Three cable sheaths, each 3.5 mm in diameter, lie along a bench for several metres with hot wires inside. Bundled together they would heat one another. I need a small holder that keeps them one above the other, in a vertical row, with at least 3 mm of air between them.

The middle sheath has to run 11 mm above the bench, which is the height at which it enters a block at one end. One holder is used about every half metre, so it must stand by itself on a flat surface and not creep along the tether. When the tether bends, the three sheaths change length against one another, and the holder mustn't hinder that.

Jackets normally stay under 50 °C but can reach 66 °C in a fault. The load is only the sheaths' own weight. Each tether has nine, so 90 a year.

PA12 stands 66 °C without softening, and powder printing makes a batch of 90 small clips without a tool.

The holes are 7 mm apart, which leaves 3.5 mm of air between the sheaths. The middle one lies 11 mm above the bench.

Only the middle hole is for bonding. At 3.9 mm it leaves 0.2 mm all round for adhesive, which stops the clip from creeping. The outer two are 4 mm, so their sheaths slide as the tether bends. All mouths are chamfered by 0.4 mm to spare the jackets.

The body is an upright 7 mm wide with a round top, so at least 1.5 mm of wall surrounds each hole, and 1.1 mm its chamfered mouths. It is only 5 mm thick along the tether and covers little of the cooling surface. A foot 24 mm wide and 1.6 mm high keeps the tall stack from tipping sideways.

The part in FreeCAD (millimetres):

```python
"""Tether clip. It is bonded to the middle sheath; the other two slide in it as the tether bends."""

import FreeCAD as App
import Part
from FreeCAD import Vector

PITCH = 10
LANES = (-PITCH, 0, PITCH)  # lower, middle and upper sheath, before CLIP_LANES draws them together to 7 mm
LEAD_IN = 0.4
PLAY, GLUE_GAP = 0.25, 0.2  # a side, between a printed pocket and what lies or is bonded in it
TETHER_D = 3.5
CLIP_T = 5
CLIP_W = 7
CLIP_FOOT = (24, 1.6)
CLIP_LANES = 0.7
STACK_Z = 11

x0 = -CLIP_T / 2
side = CLIP_W / 2
foot = CLIP_FOOT[0] / 2
top = STACK_Z + PITCH * CLIP_LANES  # centre of the rounded top

outline = Part.makePolygon([
    Vector(x0, -side, top),
    Vector(x0, -side, CLIP_FOOT[1]),
    Vector(x0, -foot, CLIP_FOOT[1]),
    Vector(x0, -foot, 0),
    Vector(x0, foot, 0),
    Vector(x0, foot, CLIP_FOOT[1]),
    Vector(x0, side, CLIP_FOOT[1]),
    Vector(x0, side, top),
])
arc = Part.Arc(Vector(x0, side, top), Vector(x0, 0, top + side), Vector(x0, -side, top)).toShape()
clip = Part.Face(Part.Wire(outline.Edges + [arc])).extrude(Vector(CLIP_T, 0, 0))

for y in LANES:
    radius = TETHER_D / 2 + (PLAY if y else GLUE_GAP)
    clip = clip.cut(Part.makeCylinder(radius, CLIP_T, Vector(x0, 0, STACK_Z + y * CLIP_LANES), Vector(1, 0, 0)))

# the full circles are the mouths of the holes
mouths = [e for e in clip.Edges if isinstance(e.Curve, Part.Circle) and len(e.Vertexes) == 1]
clip = clip.makeChamfer(LEAD_IN, mouths)

result = clip
Part.show(result)
```
